Four cables run through a moving cable chain. At each end of the chain they must be gripped, so that its motion never pulls on their plugs. Distances are from the middle of the chain's width.

- The chain's end piece has a flat foot between side walls 40.4 mm apart, with holes for two M4 screws at ±8.6 mm. The foot goes on for 9 mm beyond the holes.
- Cables lying on the foot: 8 mm thick at −16.1 mm, two of 5 mm at ±2.55 mm, 7 mm at +16.1 mm.
- Each must be held firmly, but not crushed, and no edge may cut its sheath.
- The chain reverses all day at up to 1 m/s.
- The same part serves both ends: 1,200 a year.

One bridge over all four cables can use the chain's own two screws, so it needs no further holes. I mill it from 6061: a bar 39.6 × 10 × 12 mm, which clears the side walls by 0.4 mm each and stays on the foot.

Cables of three thicknesses under one flat bar would mean that only the thickest is held. So the bar stands on two feet, 7 mm wide, round the screws, and each gap has its own height, nine tenths of its cable: 7.2 mm, 4.5 mm and 6.3 mm. The feet meet the chain before a cable can be squeezed further, however hard the screws are tightened.

That holds only with the clamp the right way round. Turned end for end it still fits its screws, but crushes the 8 mm cable to 6.3 mm and leaves the 7 mm cable loose under 7.2 mm. So a figure 8, 5 mm high and 0.3 mm deep, is engraved in its top over the 7.2 mm gap, and that end goes over the 8 mm cable. A 0.6 mm cutter engraves it as two rings, beside the screw's head, where it can still be read once the clamp is on.

The middle gap is 10.2 mm wide and takes the two 5 mm cables side by side. The outer gaps are open towards the chain's walls. Tumbling takes the sharp edges off before anodising.

CAD program (CadQuery, mm):

```python
"""Cable clamp. Grips the cables on the foot of a chain end, under that end's own screws."""

import cadquery as cq

SIDES = (-1, 1)
CHAIN_END_PITCH = 17.2
GRIP_W, GRIP_H, GRIP_L, GRIP_FOOT, GRIP_SQUEEZE = 39.6, 10, 12, 7, 0.9       # the cable clamps
MARK_R, MARK_LINE, MARK_DEPTH = 1.1, 0.6, 0.3    # the engraved 8: two rings, MARK_R to the middle of their line
SIGNAL_D = 5
CABLE_D = {"power": 8, "switches": SIGNAL_D, "encoder": SIGNAL_D, "earth": 7}     # in the chain
CLEARANCE = {3: 3.4, 4: 4.5, 5: 5.5, 6: 6.6, 8: 9}


def grip_gaps():
    """The ways for the cables under a clamp, beside and between its feet: from x, to x, height."""
    inner, outer = (CHAIN_END_PITCH - GRIP_FOOT) / 2, (CHAIN_END_PITCH + GRIP_FOOT) / 2
    return [
        (-GRIP_W / 2, -outer, GRIP_SQUEEZE * CABLE_D["power"]),
        (-inner, inner, GRIP_SQUEEZE * SIGNAL_D),
        (outer, GRIP_W / 2, GRIP_SQUEEZE * CABLE_D["earth"]),
    ]


part = cq.Workplane("XY").box(GRIP_W, GRIP_H, GRIP_L, centered=(True, False, True))
for start, end, height in grip_gaps():
    gap = (
        cq.Workplane("XY", origin=((start + end) / 2, 0, 0))
        .box(end - start, height, GRIP_L, centered=(True, False, True))
    )
    part = part.cut(gap)

top = cq.Workplane("ZX", origin=(0, GRIP_H, 0))
part = (
    part.copyWorkplane(top)
    .pushPoints([(0, s * CHAIN_END_PITCH / 2) for s in SIDES])
    .hole(CLEARANCE[4])
)

start, end, _ = grip_gaps()[0]      # the 8 stands over the gap for the 8 mm cable
eight = (
    cq.Sketch()
    .push([(s * MARK_R, (start + end) / 2) for s in SIDES])
    .circle(MARK_R + MARK_LINE / 2)
    .circle(MARK_R - MARK_LINE / 2, mode="s")
    .reset()
    .clean()
)
mark = cq.Workplane("ZX", origin=(0, GRIP_H, 0)).placeSketch(eight).extrude(-MARK_DEPTH)

result = part.cut(mark)
```
